A flapping-wing microrobot has four box frames, each round one actuator. This part closes the top or bottom of a box and holds its two side walls apart. Distances run outward from the robot's centre.

- Side walls: 0.16 mm thick, inner faces 2.48 mm apart, with slots of 1.08 × 0.18 mm centred at 6.65, 8.8 and 10.95 mm.
- Two cross ribs, 0.16 mm thick, stand on the outer face at 7.7 and 9.9 mm, each with a tenon 0.9 mm long across the box.
- End plates butt against the inner face at 5.5 to 5.66 and 12.25 to 12.41 mm.
- A 1.1 mm disc may be glued to the outer face, centred at 12.25 mm and 0.55 mm to either side of the middle.
- Room: 5.3 to 12.8 mm.
- Load: the end plates are pushed apart and drawn together with up to 1 N at 330 Hz.
- Every milligram counts. 80 a year.

Weight and the slotted walls settle this part. It is a flat ladder, laser-cut from 0.16 mm phenolic laminate, 7.35 mm long and 2.48 mm wide. Three tabs a side pass through the walls and end flush; their corners are chamfered 0.05 mm to find the slots.

Three windows, 1.8 mm wide, take out weight between the joints. They leave rails of 0.34 mm. If one deck took the whole 1 N, its two rails would have 1/(2 × 0.34 × 0.16) = 9 MPa of direct stress, so the windows cost little strength.

The rungs between windows are 0.6 mm wide. Each holds a 0.18 mm rib slot with 0.21 mm of sheet on either side. The outer end stays solid from 11.7 mm on, because the glued disc starts there. Window corners have a 0.08 mm radius.

The model, in FreeCAD:

```python
"""Deck."""

import FreeCAD as App
import Part
from FreeCAD import Vector

CARBON = 0.16
SLOT = CARBON + 0.02  # 0.02 for glue; a tight slot is eased with a blade, and the frame is squared in a jig
LEAD_IN = 0.05
CORNER = 0.08  # inside corners keep the beam's radius
FRAME_W = 2.8
INSIDE_W = FRAME_W - 2 * CARBON
DECK_X = (5.4, 12.75)
DECK_TAB_X = (6.65, 8.8, 10.95)
DECK_WINDOW_X = ((6.0, 7.4), (8.0, 9.6), (10.2, 11.7))
DECK_WINDOW_W = 1.8
RIB_X = (7.7, 9.9)
TAB = 0.9  # length of a tenon

UP = Vector(0, 0, 1)


def tab_face(length):
    """A tenon that stands on the x axis and passes through one sheet, with a lead-in."""
    half = length / 2
    points = [
        Vector(-half, 0, 0),
        Vector(half, 0, 0),
        Vector(half, CARBON - LEAD_IN, 0),
        Vector(half - LEAD_IN, CARBON, 0),
        Vector(-half + LEAD_IN, CARBON, 0),
        Vector(-half, CARBON - LEAD_IN, 0),
    ]
    return Part.Face(Part.makePolygon(points + points[:1]))


def window(start, end):
    """A window through the sheet, with rounded corners."""
    box = Part.makeBox(end - start, DECK_WINDOW_W, CARBON, Vector(start, -DECK_WINDOW_W / 2, 0))
    return box.makeFillet(CORNER, [e for e in box.Edges if e.BoundBox.ZLength > CARBON / 2])


def rib_slot(x):
    """A slot along y with round ends, centred on the x axis."""
    r = SLOT / 2
    y = TAB / 2
    edges = [
        Part.LineSegment(Vector(x + r, -y, 0), Vector(x + r, y, 0)).toShape(),
        Part.Arc(Vector(x + r, y, 0), Vector(x, y + r, 0), Vector(x - r, y, 0)).toShape(),
        Part.LineSegment(Vector(x - r, y, 0), Vector(x - r, -y, 0)).toShape(),
        Part.Arc(Vector(x - r, -y, 0), Vector(x, -y - r, 0), Vector(x + r, -y, 0)).toShape(),
    ]
    return Part.Face(Part.Wire(edges)).extrude(UP * CARBON)


deck = Part.makeBox(DECK_X[1] - DECK_X[0], INSIDE_W, CARBON, Vector(DECK_X[0], -INSIDE_W / 2, 0))

tab = tab_face(TAB).extrude(UP * CARBON)
tabs = [
    tab.rotated(Vector(0, 0, 0), UP, 90 - s * 90).translated(Vector(x, s * INSIDE_W / 2, 0))
    for x in DECK_TAB_X
    for s in (1, -1)
]
deck = deck.multiFuse(tabs).removeSplitter()

for start, end in DECK_WINDOW_X:
    deck = deck.cut(window(start, end))
for x in RIB_X:
    deck = deck.cut(rib_slot(x))

result = deck
Part.show(result)
```
